One person slides a 31 kg battery into a robot through a rear opening, hardly seeing where it goes. Design the piece that steers and stops it on one side; each robot needs a left and a right, 50 pieces a year in all.

Datum: the battery's middle plane (x) and its inner end when home (y, toward the opening), in mm. The battery is 250 wide and 335 long, and its upright edges are rounded to 8. It slides on a steel floor plate that starts at y 75, and your piece is fixed to that plate. The opening is in a frame at y 365, with its edges at x ±140. An electronics shelf ends at y −10. Cable grommets begin at x ±146.

Allow a push of 200 N on the two stops together.

Guiding, leading in and stopping can all be done by one bent strip: S235, 5 mm thick and 40 high, laser-cut with two bends and welded to the floor plate, on its outer side only, as a bead inside would foul the battery.

The straight run lies at x 126, which leaves the battery 1 mm a side. The last 42 mm flare out by 20° to x 140, level with the edge of the opening, so a battery that enters askew meets a slope and no corner. At the far end the strip turns in by 30 mm as the stop.

With 100 N at the stop's tip, the bend sees 100 × 30 = 3,000 N mm on a 40 × 5 section, or 18 MPa. So the stop can stand ahead of the floor plate's edge without a brace.

The piece is symmetrical about its mid-height. Turned over, it serves the other side, and there is only one drawing.

The model, in FreeCAD:

```python
"""Battery guide."""

import math
import FreeCAD as App
import Part
from FreeCAD import Vector

PLATE = 5
BATTERY = (250, 335, 220)
BATTERY_END = 445
BATTERY_GUIDE, BATTERY_FLARE = (40, 30), (42, 20)  # height and length of its stop; length and angle of its lead-in


def cos(angle):
    return math.cos(math.radians(angle))


def sin(angle):
    return math.sin(math.radians(angle))


def rounded(*corners):
    """A flat outline. A corner is x, y and, if it has one, its radius."""
    points = [Vector(c[0], c[1], 0) for c in corners]
    edges = []
    start = end = None
    for i, (x, y, *r) in enumerate(corners):
        p = points[i]
        first = last = p
        arc = None
        if r:
            a = (points[i - 1] - p).normalize()
            b = (points[(i + 1) % len(points)] - p).normalize()
            half = a.getAngle(b) / 2
            setback = r[0] / math.tan(half)
            first, last = p + a * setback, p + b * setback
            middle = p + (a + b).normalize() * (r[0] / math.sin(half) - r[0])
            arc = Part.Arc(first, middle, last).toShape()
        if end is None:
            start = first
        else:
            edges.append(Part.LineSegment(end, first).toShape())
        if arc:
            edges.append(arc)
        end = last
    edges.append(Part.LineSegment(end, start).toShape())
    return Part.Face(Part.Wire(edges))


def make_battery_guide():
    """A bent strip: flared at the opening, and turned in at the far end as the battery's stop. Turned over, it serves the other side.
    Here the battery's inner end lies at y = 110, not 0; z = 0 is the strip's mid-height."""
    (high, stop), (long, angle), t = BATTERY_GUIDE, BATTERY_FLARE, PLATE
    x, y0, y1 = BATTERY[0] / 2 + 1, BATTERY_END - BATTERY[1], BATTERY_END - 15
    tip = (x + long * sin(angle), y1 + long * cos(angle))
    outline = rounded((x - stop, y0), (x, y0, t), (x, y1, 2 * t), tip, (tip[0] + t * cos(angle), tip[1] - t * sin(angle)), (x + t, y1 - t * math.tan(math.radians(angle / 2)), t),
                      (x + t, y0 - t, 2 * t), (x - stop, y0 - t))
    return outline.translated(Vector(0, 0, -high / 2)).extrude(Vector(0, 0, high))


result = make_battery_guide()
Part.show(result)
```
